The core of a welded wheel for a heavy indoor carrier: it runs on a fixed axle and joins bearings, wheel discs and drive gear.

Datum: the wheel's middle plane, distances along the axle.
- The fork's inner faces are at -217 and +180 mm.
- Two tapered roller bearings, 80 x 125 x 29 mm, seat with their cups' inner faces at -167 and +130. Outside each sits a 125 mm shaft seal, 12 mm wide.
- A loose 108 mm tube with an 80.3 mm bore lies between the bearings. It must hang near enough to centre for the axle's 74 mm tip to enter.
- Two discs, 12 mm thick, are welded on with their outer faces at ±96.
- A gear with a 160 mm bore sits from -200 to -160, against a welded flange.
- The wheel carries 34 kN; the gear brings up to 620 N m from the motor, and up to 1,380 N m from the brake, which acts through it too.
- Make 48 a year.

Strength hardly matters here. Under the wheel's load the moment between the bearings is about 1.5 kN m, some 4 MPa in a 170 x 110 mm tube; the brake's 1,380 N m adds less than 2 MPa of shear. What counts is that the bearing seats stay round and in line, so I turn the sleeve from thick S355 tube, which welds well, and grind the cups' seats and finish the gear's spigot only after the discs and the gear's flange are welded on.

The sleeve is 381 mm long and ends 8 mm short of each fork leg. Each end has one plain 125 mm bore, 42 mm deep, for both seal and cup, so one grinding pass makes both. A 116 mm step backs the cup.

The gear slides onto a 160 mm spigot; the 170 mm body begins at -160. Over the bearing the spigot still has 17.5 mm of wall. In the middle the 110 mm bore lets the loose tube drop by only 1 mm, and the axle's tip can find its way with 3 mm.

The model, in CadQuery:

```python
"""Hub sleeve."""

import cadquery as cq

AXLE_D = 80
LEG_IN = -247
LEG_IN_T = 30
LEG_OUT = 230
LEG_OUT_T = 50
BEARING = (AXLE_D, 125, 29)  # 32016
SPACER = (95, 21)
SLEEVE_D, SLEEVE_END = 170, 8  # the sleeve ends this short of each leg
GEAR_W = 40
GEAR_X = -200
GEAR_SEAT = 160


def turned(profile, plane="XZ"):
    """Revolves a profile of (diameter, z) about the plane's upright axis."""
    return (
        cq.Workplane(plane)
        .polyline([(d / 2, z) for d, z in profile])
        .close()
        .revolve(360, (0, 0, 0), (0, 1, 0))
    )


SLEEVE_ENDS = (LEG_IN + LEG_IN_T + SLEEVE_END, LEG_OUT - LEG_OUT_T - SLEEVE_END)
CUP_SEAT, CUP_DEPTH = BEARING[1] - 0.07, SPACER[1] - SLEEVE_END + BEARING[2]


def make_hub_sleeve():
    (z0, z1), seat, shoulder = SLEEVE_ENDS, CUP_SEAT, GEAR_X + GEAR_W
    deep, spigot = CUP_DEPTH, GEAR_SEAT - 0.04
    return turned([(seat + 2, z0), (spigot - 2, z0), (spigot, z0 + 1), (spigot, shoulder), (SLEEVE_D, shoulder), (SLEEVE_D, z1 - 1), (SLEEVE_D - 2, z1),
                   (seat + 2, z1), (seat, z1 - 1), (seat, z1 - deep), (116, z1 - deep), (116, z1 - deep - 10), (110, z1 - deep - 13),
                   (110, z0 + deep + 13), (116, z0 + deep + 10), (116, z0 + deep), (seat, z0 + deep), (seat, z0 + 1)])


result = make_hub_sleeve()
```
